Three lines of Ø14, Ø11 and Ø6 mm leave a robot's turret through a flat aluminium front cover and must turn sideways towards the arm under protection. Take the turret's mid-plane as the datum. The cover is 2 mm thick and ends 96 mm out on either side; beyond its edges lies the turret's bare face, nearly 2 mm behind the cover's outer face. The cover's opening runs from 50 mm on the near side to 40 mm on the far side and is 44 mm high. A flat plate closes the housing 73 mm out on the near side; on the far side, at 104 mm, the lines leave through an outlet plate, 20 mm in front of the cover. They may not be bent tighter than 44 mm. Two tie saddles with M4 threads, at 48 and 90 mm on the far side, hold them. Chips and coolant fall on the outside. The yearly need is 100.

A channel with its open side against the cover needs no fourth wall as far as the cover reaches, and extruded channel is sold by the length. I saw it to 177 mm, the distance between the two end plates, so nothing is folded. The 6063-T6 alloy can be welded to an aluminium cover.

The cover ends at 96 mm, so the channel alone would leave the last 8 mm of its open side free, nearly 2 mm off the turret, and let in chips and coolant. An aluminium strip of 64 × 12 × 2 mm closes them. It lies between the walls at the outlet end, flush with their edges, and laps 4 mm over the cover. It is welded from behind to the walls, the outlet plate and the cover's edge, and the beads are dressed to under 1 mm so that they clear the turret.

The section is 70 × 40 mm with 3 mm walls. The 64 mm inside passes the 44 mm opening with 10 mm to spare above and below. The 40 mm depth puts the lines, 20 mm in front of the cover, in the middle of the outlet.

Two Ø4.5 holes in the web, 121 and 163 mm from the near end, take the saddles' screws from outside. They lie towards the outlet, beyond the opening, where the lines have finished their turn and run straight. Both are drilled in one jig.

The model, in CadQuery:

```python
"""Cable duct. z runs from its near end, 73 mm on the near side of the turret's mid-plane, to the far side;
y runs from the web's outside, at 0, to the cover, at 40."""

import cadquery as cq

CLEARANCE = {3: 3.4, 4: 4.5, 5: 5.5, 6: 6.6, 8: 9, 10: 11, 16: 18}
DUCT_W = 70
DUCT_H = 40
DUCT_WALL = 3
DUCT_FROM = -73
DUCT_TO = 104
STRIP_W, STRIP_T = 12, 2  # closes the open side beyond the cover, which ends 8 short of the outlet; the other 4 lap over the cover
DUCT_BOLTS = [(0, 121), (0, 163)]

length = DUCT_TO - DUCT_FROM
inside = DUCT_W - 2 * DUCT_WALL

channel = (
    cq.Workplane("XY")
    .box(DUCT_W, DUCT_H, length, centered=(True, False, False))
    .cut(
        cq.Workplane("XY", origin=(0, DUCT_WALL, 0))
        .box(inside, DUCT_H - DUCT_WALL, length, centered=(True, False, False))
    )
)

# the strip, welded in
strip = (
    cq.Workplane("XY", origin=(0, DUCT_H - STRIP_T, length - STRIP_W))
    .box(inside, STRIP_T, STRIP_W, centered=(True, False, False))
)

result = (
    channel.union(strip)
    .copyWorkplane(cq.Workplane("XZ"))
    .pushPoints(DUCT_BOLTS)
    .hole(CLEARANCE[4], DUCT_WALL)
)
```
